Please design a plate that holds a stepper motor beside a worm and also keeps the worm's bearing in its housing.

Datum: the worm's axis and the housing's end face, where the plate lies. The housing has M3 threads, 7 deep, on a 26 mm square round a 30 mm bore. A shim ring, 22 by 30 mm, lies on the bearing, level with the face. It can push outward with 1.24 kN. The worm's 8 mm tail passes through.

The motor is NEMA 23, 56.4 mm square, centred at x = 7, y = 58, its face also at the datum face. It has a 38.1 mm pilot 1.6 high and 5.1 mm holes on a 47.14 mm square. It must slide to tension a belt whose pull reaches 120 N.

The worm's pulley turns from 5 mm outside the datum face, the motor's from 4.3. 50 a year, inside a dry enclosure.

Both jobs lie in one plane, so one flat plate does them and keeps the two axes parallel. The worm's pulley leaves 5 mm; I use 4 mm 6061-T6 and countersink the M3 screws, so nothing stands in the pulley's way.

The 24 mm hole passes the worm's tail and leaves a 3 mm wide ring to bear on the shim. The thrust puts about 310 N on each of the four screws.

For belt tension, the motor's own holes give an M4 screw 1.1 mm of play. The plate therefore has plain M4 threads, and the pilot hole is opened to 39.8 mm so that the pilot can follow. The screws go in from the motor's side.

The belt pulls about 8 mm off the plate's middle. Across the upper countersinks, where 24.6 mm of width is left, that is 120 × 8 / 66, under 15 MPa. The outline is laser-cut with 3 mm corners, and the screw holes are made in a jig.

CAD program (OpenSCAD, mm):

```openscad
// Motor plate. About the worm's axis; it also keeps the worm's bearing in.

$fn = 96;

CLEAR = 3.4;  // for M3
SINK = 2.24;  // ISO 10642 head, in diameters
RETAINER_PITCH = 26;
RETAINER_HOLE = 24;
PLATE_T = 4;
RETAINER_W = 38;
MOTOR_W = 56.4;
MOTOR_PITCH = 47.14;
MOTOR_PILOT = 38.1;
MOTOR_AT = [7, 58];
MOTOR_HOLE = 5.1;
BELT_TAKE_UP = MOTOR_HOLE - 4;  // the motor slides on its M4 screws
CORNER_R = 3;
eps = 0.01;

module bored(places, d) {
    for (p = places)
        translate([p[0], p[1], -eps])
            cylinder(d = d, h = PLATE_T + 2 * eps);
}

module countersunk(places, size, clear) {
    sink_depth = (SINK * size - clear) / 2;
    bored(places, clear);
    for (p = places)
        translate([p[0], p[1], PLATE_T - sink_depth])
            cylinder(r1 = clear / 2, r2 = SINK * size / 2 + eps, h = sink_depth + eps);
}

RETAINER_SCREWS = [for (x = [-1, 1], y = [-1, 1]) [x, y] * RETAINER_PITCH / 2];
MOTOR_SCREWS = [for (x = [-1, 1], y = [-1, 1]) MOTOR_AT + [x, y] * MOTOR_PITCH / 2];

half = RETAINER_W / 2;
mx = MOTOR_AT[0];
my = MOTOR_AT[1];
reach = MOTOR_W / 2 + 0.8;

module outline() {
    difference() {
        // rounds the outer and the inner corners
        offset(r = -CORNER_R) offset(r = 2 * CORNER_R) offset(delta = -CORNER_R)
            polygon([
                [-half, -half], [half, -half], [half, half],
                [mx + reach, my - reach - 2], [mx + reach, my + reach + 2],
                [mx - reach, my + reach + 2], [mx - reach, my - reach - 2],
                [-half, half]
            ]);
        circle(d = RETAINER_HOLE);
        translate(MOTOR_AT)
            circle(d = MOTOR_PILOT + BELT_TAKE_UP + 0.6);
    }
}

difference() {
    linear_extrude(PLATE_T) outline();
    bored(MOTOR_SCREWS, 4);
    countersunk(RETAINER_SCREWS, 3, CLEAR);
}
```
